This pin carries the sitting stop of a wearable chair's knee. From its middle outward it passes through a gas spring's eye, 10 mm wide with a 12.05 mm bore; then on each side a steel ring, 6.55 mm long with a 12.1 mm bore; then a 2.5 mm arm with a 12 mm reamed hole. The arms' inner faces are 23.8 mm apart. When the wearer sits, the thigh link lands on the rings with 6.0 kN in all, centred 8.4 mm either side of the middle, and the eye holds 5.4 kN against it. The eye must still swing between the arms, which have to be kept from spreading. The leg is wiped with disinfectant. Production is 200 pins a year.

Half the landing load on each ring, resisted by the eye in the middle, gives 3.0 kN × (8.4 − 2.5) mm = 17.7 N m. At 11.96 mm diameter with a 4.2 mm bore the section has 165 mm³, so it sees 107 MPa. That leaves room to drill the pin right through, which is simpler than two blind holes. I turn it from 42CrMo4 bought at 30 HRC, and nickel it.

M5 threads run 11 mm in from each end, for a screw and washer that keep each arm on. With a screw at both ends, one key holds the pin while the other turns.

The length is 28.8 mm, exactly the span over the arms, so the screws draw up on the pin. Eye and rings together fill 23.1 of the 23.8 mm between the arms, and the 0.7 mm left keeps the eye free. The 0.04 mm on diameter lets the pin slide into the arms' reamed holes.

CAD program (build123d, mm):

```python
"""Lever pin."""

import math
from build123d import *

ARM_T = 2.5
PIN_TAP = 11
PIN_CHAMFER = 0.3
BLIND_TAPS = {4: (7.2, 8.4), 5: (9.3, 10.7)}  # thread and drilled depth in each end of a solid pin
KNEE_HOLE = 12
PIVOT_PLAY = 0.04
BUSH_FLANGE_T = 1
TUBE = 30
TUBE_WALL = 4
SPIGOT = TUBE - 2 * TUBE_WALL - 0.3  # width of the thigh link's end, which fits into its square tube and stands between the arms
DOWN = (Align.CENTER, Align.CENTER, Align.MAX)


def sin(a):
    return math.sin(math.radians(a))


def cos(a):
    return math.cos(math.radians(a))


def bearing(a, b):
    return math.degrees(math.atan2(b[1] - a[1], b[0] - a[0]))


def belted(*wheels):
    """The face inside an outline that runs anticlockwise round circles (x, y, r); r < 0 is a hollow, none a sharp corner."""
    wheels = [(*w, 0)[:3] for w in wheels]
    ways = [bearing(a, b) + math.degrees(math.asin((a[2] - b[2]) / math.dist(a[:2], b[:2]))) for a, b in zip(wheels, wheels[1:] + wheels[:1])]
    on = lambda w, way: Vector(w[0] + w[2] * sin(way), w[1] - w[2] * cos(way))
    edges = []
    for k, w in enumerate(wheels):
        if w[2]:
            turn = (ways[k] - ways[k - 1]) % math.copysign(360, w[2])
            edges.append(Edge.make_three_point_arc(on(w, ways[k - 1]), on(w, ways[k] - turn / 2), on(w, ways[k])))
        edges.append(Edge.make_line(on(w, ways[k]), on(wheels[(k + 1) % len(wheels)], ways[k])))
    return Face(Wire(edges))


def rounded(*corners):
    """The face inside anticlockwise corners (x, y), each rounded by its third number."""
    wheels = []
    for a, b, c in zip(corners[-1:] + corners[:-1], corners, corners[1:] + corners[:1]):
        turn = (bearing(b, c) - bearing(a, b) + 180) % 360 - 180
        r, way = math.copysign((*b, 0)[2], turn), bearing(a, b) + turn / 2 + 90
        wheels.append((b[0] + r / cos(turn / 2) * cos(way), b[1] + r / cos(turn / 2) * sin(way), r))
    return belted(*wheels)


def turned(*profile):
    """The half section (r, z) of a round piece, ready to revolve about z."""
    return Plane.XZ * rounded(*profile)


def blind_hole(mouth, way, d, deep, drill, drilled):
    """A tapped hole: the thread at its major diameter, then the drill's hole and point."""
    section = turned((0, 0), (d / 2, 0), (d / 2, deep), (drill / 2, deep), (drill / 2, drilled), (0, drilled + 0.3 * drill))
    return Plane(mouth, z_dir=way) * Solid.revolve(section, 360, Axis.Z)


TAP_DRILLS = {4: 3.3, 5: 4.2}
ARM_Y = SPIGOT / 2 + BUSH_FLANGE_T + 0.05  # the inside of the stop arms
LEVER_PIN = (KNEE_HOLE - PIVOT_PLAY, 2 * (ARM_Y + ARM_T), 5)


def pin(d, length, tap, solid=False):
    """Tapped from both ends, so that one key holds it while the other turns."""
    with BuildPart() as body:
        Cylinder(d / 2, length)
        chamfer(body.edges().filter_by(GeomType.CIRCLE), PIN_CHAMFER)
        if solid:
            deep, drilled = BLIND_TAPS[tap]
            add([blind_hole((0, 0, way * length / 2), (0, 0, -way), tap, deep, TAP_DRILLS[tap], drilled) for way in (-1, 1)], mode=Mode.SUBTRACT)
        else:
            Hole(TAP_DRILLS[tap] / 2)
            with Locations(Pos(0, 0, length / 2), Rot(180, 0, 0) * Pos(0, 0, length / 2)):
                Cylinder(tap / 2, PIN_TAP, align=DOWN, mode=Mode.SUBTRACT)
    return body.part


result = pin(*LEVER_PIN)
```
